This panel closes the back of a benchtop plate washer and carries its connections; 1,500 are needed a year. Measured from the instrument's centre line and the deck, it takes M10 hose bulkheads at (-65, 67), (-44, 67), (10, 52) and (48, 16) mm, an M12 power socket at (78, 72), an M20 USB socket at (90, 48) and a 19 x 12.8 mm rocker switch at (104, 72) whose latches grip 2 mm behind its flange, while the covers need M4 threads at -100, 25.5 and 145.5 mm, 84 mm up. The deck offers M4 threads at -140, -85, 35 and 130 mm, 12 mm in front of the panel's outer face; a splash wall's foot, from -5 to 13 mm and 3 mm high, runs up to the panel, spilled buffer must get out on its negative side, and pushing on a hose takes 30 N.

The switch's latches settle the thickness: 2 mm. Laser-cut aluminium 5052-H32 with one bend gives the wall and its foot in one piece, and all the openings are cut in the flat. White powder coat stands up to buffer and wiping.

The panel is 354 mm wide and 91 mm high. Its foot turns forward 19 mm, with four 4.5 mm holes over the deck's threads. The bulkheads get 10.2 mm holes, the sockets 12.2 and 20.2 mm, and the switch a 19.2 x 13 mm window. Three 5.4 mm holes take M4 clinch nuts, since 2 mm of aluminium is too thin for a thread that is used often.

A notch 38 mm wide and 5 mm high cuts through foot and bend. It clears the splash wall's foot and leaves 19 mm beside it for a spill to run out.

Pushing a hose on with 30 N, 67 mm up, gives 2.0 N m at the bend. If only 100 mm of width carries it, that is 2,010 / 67 = 30 MPa.

The model, in FreeCAD:

```python
"""Rear panel, in its place: x = 0 is the instrument's centre line, y = 0 its front, z = 0 the table, 56 below the deck."""

import math
import FreeCAD as App
import Part
from FreeCAD import Vector

UP, FORE, AFT = Vector(0, 0, 1), Vector(0, -1, 0), Vector(0, 1, 0)
CLEAR = {3: 3.4, 4: 4.5}  # clearance holes
CLINCH = {3: 4.2, 4: 5.4}  # holes for self-clinching nuts
T, BEND_R = 2, 2
ZONE = T + BEND_R
WIDTH, DEPTH, DECK = 360, 372, 56
PANEL_Y, PANEL_TOP = DEPTH - T, 147
PANEL_FEET = [(x, PANEL_Y - 12) for x in (-140, -85, 35, 130)]
WALL_X, WALL_FLANGE = -3, 16  # the dry face; all that is wet lies left of the wall
SCUPPER = (-24, WALL_X + WALL_FLANGE + 1)  # lets a spill out at the rear
CONSOLE_X = (-12, 183)
CONSOLE_MID = sum(CONSOLE_X) / 2
CONSOLE_TABS, TAB_Z = (CONSOLE_MID - 60, CONSOLE_MID + 60), 140
BAY_REAR_X = -100
HEAD_T = 8
SYRINGE = (WALL_X + HEAD_T, 275, 127)
BARREL = (34, 26)
INLET = (-49, BARREL[0] / 2, -4)
WASTE_PORT, SUPPLY_PORT = (-65, 123), (SYRINGE[0] + INLET[0], SYRINGE[2] + INLET[2])  # liquid enters and leaves on the wet side only
VACUUM_PORT = (10, 108)
EXHAUST_PORT = (48, 72)
SOCKET = (78, 128)
SWITCH = (104, 128)
USB = (90, 104)


def block(xs, ys, zs):
    return Part.makeBox(xs[1] - xs[0], ys[1] - ys[0], zs[1] - zs[0], Vector(xs[0], ys[0], zs[0]))


def holes(points, out, d, depth):
    """Holes into the face that looks along out."""
    return [Part.makeCylinder(d / 2, depth, Vector(*p), -out) for p in points]


def span(size, middle=0):
    return middle - size / 2, middle + size / 2


def face(*spots):
    return [(x, PANEL_Y, height) for x, height in spots]


# Section of the bent sheet, at its left end
left, right = span(WIDTH - 6)
front, bend_y, bend_z = PANEL_Y - 19, PANEL_Y - ZONE, DECK + ZONE
p1 = Vector(left, front, DECK)
p2 = Vector(left, bend_y, DECK)
p3 = Vector(left, PANEL_Y, bend_z)
p4 = Vector(left, PANEL_Y, PANEL_TOP)
p5 = Vector(left, PANEL_Y - T, PANEL_TOP)
p6 = Vector(left, PANEL_Y - T, bend_z)
p7 = Vector(left, bend_y, DECK + T)
p8 = Vector(left, front, DECK + T)
diagonal = Vector(0, math.sqrt(0.5), -math.sqrt(0.5))
centre = Vector(left, bend_y, bend_z)
section = Part.Wire([
    Part.LineSegment(p1, p2).toShape(),
    Part.Arc(p2, centre + diagonal * ZONE, p3).toShape(),
    Part.LineSegment(p3, p4).toShape(),
    Part.LineSegment(p4, p5).toShape(),
    Part.LineSegment(p5, p6).toShape(),
    Part.Arc(p6, centre + diagonal * BEND_R, p7).toShape(),
    Part.LineSegment(p7, p8).toShape(),
    Part.LineSegment(p8, p1).toShape(),
])
panel = Part.Face(section).extrude(Vector(right - left, 0, 0))

cuts = [block(SCUPPER, (PANEL_Y - 19, PANEL_Y), (DECK, DECK + ZONE + 1))]
cuts += holes(face(WASTE_PORT, SUPPLY_PORT, VACUUM_PORT, EXHAUST_PORT), AFT, 10.2, T)
cuts += holes(face(SOCKET), AFT, 12.2, T)
cuts += holes(face(USB), AFT, 20.2, T)
cuts.append(block(span(19.2, SWITCH[0]), (PANEL_Y - T, PANEL_Y), span(13, SWITCH[1])))
# Panel screws
cuts += holes([(x, y, DECK + T) for x, y in PANEL_FEET], UP, CLEAR[4], T)
# Panel nuts
cuts += holes([(x, PANEL_Y - T, TAB_Z) for x in (BAY_REAR_X, *CONSOLE_TABS)], FORE, CLINCH[4], T)

result = panel.cut(cuts)
Part.show(result)
```
